- Closes the electronics bay under a 440 mm square printer, and lets cooling air through. There is mains inside.
- Datum: the cabinet's centre, x right, y rearward, z from the table.
- Five pillars with M3 threads end at z 24.5: (-50, -200), (-190, -52), (190, -70), (150, 190), (-204, 164).
- It goes in from below, past four L-shaped corner feet. Their inner faces are 210 mm from the centre lines and their legs start at 179.
- At the front, a sheet flange with its inner face at y -212.5 reaches down to z 23.
- It carries a fan, 60 mm square, bore 57, M4 holes on 50, at (-142, -146), which blows inward.
- The power supply sits over (93, -153).
- An earth lead ends near (110, 60).
- 200 a year.

Only a 60 mm fan hangs on this cover, so light sheet is enough: 1.2 mm aluminium, laser-cut, folded and powder-coated.

Four 8 mm flanges stiffen it. They stand 212 mm from the centre, so the front one overlaps the cabinet's flange with 0.5 mm between them and shuts the bay. At that width they would hit the feet on the way in. Each flange therefore stops at 178, and the flat corners reach only 206, which leaves 4 mm to the feet.

Air enters through nine slots under the fan, about 1,660 mm² or 65 % of its bore. It leaves by three fields of twelve slots, 70 mm long, one of them under the supply: about 100 cm² in all. Every slot is 4 mm wide, too narrow for a finger, and its edges are broken by brushing the flat blank before it is folded.

Five 3.4 mm holes meet the pillars. Five 4 mm holes take pressed studs, four for the fan and one for the earth lead. Powder coat insulates, so it is masked round the earth stud, 10 mm across on the inside, and the toothed washer under the earth terminal bites bare aluminium.

The part in build123d (millimetres):

```python
"""Bottom cover. x and y as in the printer; z = 0 is its underside, 23.3 above the table."""

import math
from build123d import *

FOOT_IN = 210
FOOT_END = 181
FLOOR_SCREWS = [(-204, 136), (-204, 164)]
COVER_HALF = 212
COVER_T = 1.2
COVER_RIM = 8
PILLAR_STUDS = [(-50, -200), (-190, -52), (190, -70), (150, 190)]
PILLARS = PILLAR_STUDS + FLOOR_SCREWS[1:]
SUPPLY_AT = (93, -153)
COVER_EARTH_AT = (110, 60)
BAY_FAN, BAY_FAN_AT, VENT_W = (60, 15, 50, 57), (-142, -146), 4  # side, depth, hole pitch and bore; it blows outside air up at the drivers
CLEAR = {2: 2.4, 3: 3.4, 4: 4.5}
UP = (0, 0, 1)
SIDES = (-1, 1)


def outline(points):
    """A closed outline in the sketch that is being built; a third number rounds that corner."""
    face = Face(Wire.make_polygon([p[:2] for p in points]))
    for x, y, r in (p for p in points if len(p) == 3):
        face = face.fillet_2d(r, [face.vertices().sort_by_distance((x, y, 0))[0]])
    return face if face.normal_at().Z > 0 else -face


def square(a, b=None):
    """The four corners of a hole pattern."""
    return [(sx * a / 2, sy * (b or a) / 2) for sx in SIDES for sy in SIDES]


def flange(a, b, t, leg):
    """A square bend of inner radius t along the edge a-b of a sheet on z = 0 to t, whose metal lies to the left. leg: outside height, up or down."""
    a, b = Vector(*a), Vector(*b)
    along, sign = (b - a).normalized(), math.copysign(1, leg)
    across = Plane(a + Vector(0, 0, t / 2), x_dir=along.cross(Vector(UP)), z_dir=-along)
    with BuildPart() as bend:
        with BuildSketch(across):
            with Locations((0, sign * 1.5 * t)):
                Circle(2 * t)
                Circle(t, mode=Mode.SUBTRACT)
            with Locations((t, sign * t / 2)):
                Rectangle(2 * t, 2 * t, mode=Mode.INTERSECT)
            with Locations((1.5 * t, (leg + sign * t) / 2)):
                Rectangle(t, abs(leg) - 2 * t)
        extrude(amount=(b - a).length, dir=along)
    return bend.part


BAY_FAN_STUDS = [(BAY_FAN_AT[0] + x, BAY_FAN_AT[1] + y) for x, y in square(BAY_FAN[2])]

flat, end, corner = COVER_HALF - 2 * COVER_T, FOOT_END - 3, FOOT_IN - 4
quarter = [Vector(-end, -flat), Vector(end, -flat), Vector(end, -corner), Vector(corner, -corner), Vector(corner, -end)]
corners = [tuple(p.rotate(Axis.Z, 90 * k))[:2] for k in range(4) for p in quarter]
with BuildPart() as cover:
    with BuildSketch():
        add(outline(corners))
    extrude(amount=COVER_T)
    add([flange(a, b, COVER_T, COVER_RIM) for a, b in zip(corners[::5], corners[1::5])])
    with BuildSketch():
        with Locations(*PILLARS):
            Circle(CLEAR[3] / 2)
        with Locations(COVER_EARTH_AT, *BAY_FAN_STUDS):
            Circle(2)
        with Locations((SUPPLY_AT[0] + 30, SUPPLY_AT[1]), (-130, 90), (110, -30)):
            with GridLocations(10, 0, 12, 1):
                SlotOverall(70, VENT_W, rotation=90)
        for x in range(-24, 25, 6):  # the fan's grille
            with Locations((BAY_FAN_AT[0] + x, BAY_FAN_AT[1])):
                SlotOverall(round(math.sqrt(BAY_FAN[3] ** 2 - 4 * x ** 2)), VENT_W, rotation=90)
    extrude(amount=COVER_T, mode=Mode.SUBTRACT)

result = cover.part
```
